The inboard plate of a robot's track frame; 20 a year, muddy. Positions are y/z from robot middle and floor.

Sleeve spigots, 12 x 3.5 mm (3.5 kN each in a kerb strike): -87.5/125, 75/125, 25/220, 128/220, -110/93, -65/93, 110/93, -180/134. Rebound spigots, 14 mm: -127/125, -48/125, 127/125. Guide bolts, M6: -117/254, -57/257, 53/261, 113/264; belt lugs pass 16 mm above them.

Three spring seats, tabs 20 x 6, press up from z 142 at y -153, -22 and 153. At z 205 a jack's abutment, tab 68 x 6, bears rearward from y -40; a spanner must reach it. Along z 205 slide a 17 mm idler spacer (centre y -272 to -220), a 30 high yoke (y -195 to -127) and a 40 high crossbar, to be stopped at y -112 and -61. Wheel hubs, 29 across, at y ±175 and 0, rise to z 77 at their centres. The sprocket, 146 across, turns at 243/225 in the plate's own plane.

Almost everything here is a hole in a flat plate, so I laser-cut it from 4 mm mild steel and powder-coat it. The worst bearing load is a kerb strike's: 3500 N on 12 x 3 mm of spigot, less its chamfer, is 97 MPa.

The coat takes room, so spigot holes are 0.4 mm over size and tab slots 0.6. In the seats' slots all that play lies below the tab, and in the abutment's slot ahead of it. Neither can shift under load.

The idler's slot is open to the front. The crossbar's window ends exactly where its travel should, so the plate itself is the stop. A window 58 x 52 lets the spanner in at the jack, and two more open the plate behind it.

The lower edge steps up to at least z 106 over the wheels, 14 mm or more above a raised hub, and drops to 79 only round the arm pivots.

CAD program (FreeCAD, mm):

```python
"""Inner plate, lying flat: x and y here are the robot's y and z."""

import math
import FreeCAD as App
import Part
from FreeCAD import Vector

SIDES = (1, -1)
CLEAR = {3: 3.4, 4: 4.5, 5: 5.5, 6: 6.6, 8: 9, 10: 11, 12: 12.3}
BELT_T = 7
TREAD_H = 6
IDLER, IDLER_R = (-245, 205), 72
SPROCKET, SPROCKET_R = (243, 225), 73
ROAD_R, ROAD_PITCH = 45, 175
ROAD_Z = TREAD_H + BELT_T + ROAD_R
BELT_WHEELS = [(SPROCKET, SPROCKET_R), (IDLER, IDLER_R), ((-ROAD_PITCH, ROAD_Z), ROAD_R), ((ROAD_PITCH, ROAD_Z), ROAD_R)]
FRAME_T = 4
FRAME_R = 10
FRAME_OUTLINE = [(-280, 186), (-198, 122), (-142, 106), (-128, 79), (-47, 79), (-33, 106), (78, 106), (92, 79), (128, 79), (142, 106),
                 (180, 132), (180, 172), (160, 205), (150, 276), (-160, 263), (-280, 224)]
FRAME_WINDOWS = [((-23, 205), (58, 52)), ((76, 200), (60, 72)), ((26, 143), (48, 44))]  # the first takes the spanner to the jack screw
BOSSES, NOSE_TIE = [(-87.5, 125), (75, 125), (25, 220), (128, 220)], (-180, 134)
SLEEVE_SPIGOT_D = 12
COAT_PLAY = 0.4
TAB_W, TAB_T, TAB_PLAY = 20, 6, 0.6  # room for the plate's tolerance and the coat
GUIDE_BOLT_DROP = 28
GUIDE_BOLT_SPAN = 60
GUIDE_STATIONS, GUIDE_GAP = (160, 330), 0.5  # along the belt's top run, from the idler
ARM_REACH = 65
ARM_DROP = 35
PIVOT_Z = ROAD_Z + ARM_DROP
STATIONS = [(-ROAD_PITCH, -1), (0, 1), (ROAD_PITCH, 1)]  # a road wheel's y, and the way that its arm points
PIVOTS = [(y - way * ARM_REACH, PIVOT_Z) for y, way in STATIONS]
FRAME_TIES = [*PIVOTS, NOSE_TIE]  # their screws hold a frame together off the hull
SPRING_U, PAD_V = 43, -14
SPRING_FITTED = 63
SEAT_V = PAD_V + SPRING_FITTED
REBOUND_AT = (17, 32)
REBOUND_D = 14
REBOUNDS = [(y + way * (REBOUND_AT[0] - ARM_REACH), PIVOT_Z + REBOUND_AT[1]) for y, way in STATIONS]
SPACER_D = 17
SLIDE_PLAY = 0.2
TIGHTEN, SLACKEN = 10, 25  # the jack takes up 16 of the belt's length, and gives 38 to lift its lugs over a wheel
TAKE_UP = 17  # a spring pushes the idler out when the road wheels rise; against the belt's pull it stands on the crossbar
IDLER_SPRING_FITTED = 56
SPRING_CUP_H = 3
YOKE_Y = -160
YOKE_H = 30
CROSSBAR_T = 16
CROSSBAR_H = 40
IDLER_SPRING_Y = YOKE_Y + CROSSBAR_T / 2 - SPRING_CUP_H
CROSSBAR_Y = IDLER_SPRING_Y + IDLER_SPRING_FITTED + CROSSBAR_T / 2 - SPRING_CUP_H
ABUTMENT_Y = -40
ABUTMENT_TAB = 68


def belt_normals():
    """The outward direction, in radians, of the straight run that leaves each wheel."""
    angles = []
    for ((y0, z0), r0), ((y1, z1), r1) in zip(BELT_WHEELS, BELT_WHEELS[1:] + BELT_WHEELS[:1]):
        angles.append((math.atan2(z1 - z0, y1 - y0) - math.acos((r0 - r1) / math.hypot(y1 - y0, z1 - z0))) % math.tau)
    return angles


def on_wheel(wheel, angle, height):
    (y, z), radius = BELT_WHEELS[wheel % len(BELT_WHEELS)]
    return Vector(0, y + (radius + height) * math.cos(angle), z + (radius + height) * math.sin(angle))


def top_run(along, drop):
    """y and z under the belt's top run, from where it meets the idler."""
    angle = belt_normals()[0]
    point = on_wheel(1, angle, -GUIDE_GAP - drop) + Vector(0, math.sin(angle), -math.cos(angle)) * along
    return point.y, point.z


GUIDE_BOLTS = [top_run(station + way * GUIDE_BOLT_SPAN / 2, GUIDE_BOLT_DROP) for station in GUIDE_STATIONS for way in SIDES]


def round_corners(shape, radius):
    """Fillet all the upright edges of a prism."""
    return shape.makeFillet(radius, [e for e in shape.Edges if e.BoundBox.ZLength > FRAME_T / 2])


def block(middle, size):
    """A cutter for a rectangular window, taller than the plate."""
    (x, y), (width, height) = middle, size
    return Part.makeBox(width, height, 2 * FRAME_T, Vector(x - width / 2, y - height / 2, -FRAME_T))


def idler_slot(start, end, y, radius):
    """A cutter with a square end at start and a round one about end."""
    sides = Part.makePolygon([Vector(end, y + radius, -FRAME_T), Vector(start, y + radius, -FRAME_T),
                              Vector(start, y - radius, -FRAME_T), Vector(end, y - radius, -FRAME_T)])
    arc = Part.Arc(Vector(end, y - radius, -FRAME_T), Vector(end + radius, y, -FRAME_T), Vector(end, y + radius, -FRAME_T))
    return Part.Face(Part.Wire(sides.Edges + [arc.toShape()])).extrude(Vector(0, 0, 2 * FRAME_T))


def make_inner_plate():
    travel, reach = TIGHTEN + SLACKEN, TIGHTEN + TAKE_UP
    corners = [Vector(x, y, -FRAME_T / 2) for x, y in FRAME_OUTLINE]
    plate = Part.Face(Part.makePolygon(corners + corners[:1])).extrude(Vector(0, 0, FRAME_T))
    plate = round_corners(plate, FRAME_R)

    cutters = [round_corners(block(middle, size), FRAME_R) for middle, size in FRAME_WINDOWS]
    for places, diameter in ((BOSSES + FRAME_TIES, SLEEVE_SPIGOT_D + COAT_PLAY), (REBOUNDS, REBOUND_D + COAT_PLAY), (GUIDE_BOLTS, CLEAR[6])):
        for x, y in places:
            cutters.append(Part.makeCylinder(diameter / 2, 2 * FRAME_T, Vector(x, y, -FRAME_T)))
    for y, way in STATIONS:
        middle = (y + way * (SPRING_U - ARM_REACH), PIVOT_Z + SEAT_V + (TAB_T - TAB_PLAY) / 2)
        cutters.append(block(middle, (TAB_W + TAB_PLAY, TAB_T + TAB_PLAY)))
    cutters.append(block((ABUTMENT_Y + (TAB_T - TAB_PLAY) / 2, IDLER[1]), (TAB_T + TAB_PLAY, ABUTMENT_TAB + TAB_PLAY)))

    # ways of the tensioner: the idler's is open to the front, and the crossbar meets the ends of its window
    slot_middle, slot_length = IDLER[0] - reach / 2, reach + 2 * SLACKEN + 1
    cutters.append(idler_slot(slot_middle - slot_length / 2, slot_middle + slot_length / 2, IDLER[1], SPACER_D / 2 + SLIDE_PLAY))
    yoke_start, yoke_length = YOKE_Y - CROSSBAR_T / 2 - reach - 1, CROSSBAR_Y - YOKE_Y + reach
    cutters.append(block((yoke_start + yoke_length / 2, IDLER[1]), (yoke_length, YOKE_H + 2)))
    cutters.append(block((CROSSBAR_Y + travel / 2 - TIGHTEN, IDLER[1]), (CROSSBAR_T + travel, CROSSBAR_H + TAB_PLAY)))
    return plate.cut(cutters)


result = make_inner_plate()
Part.show(result)
```
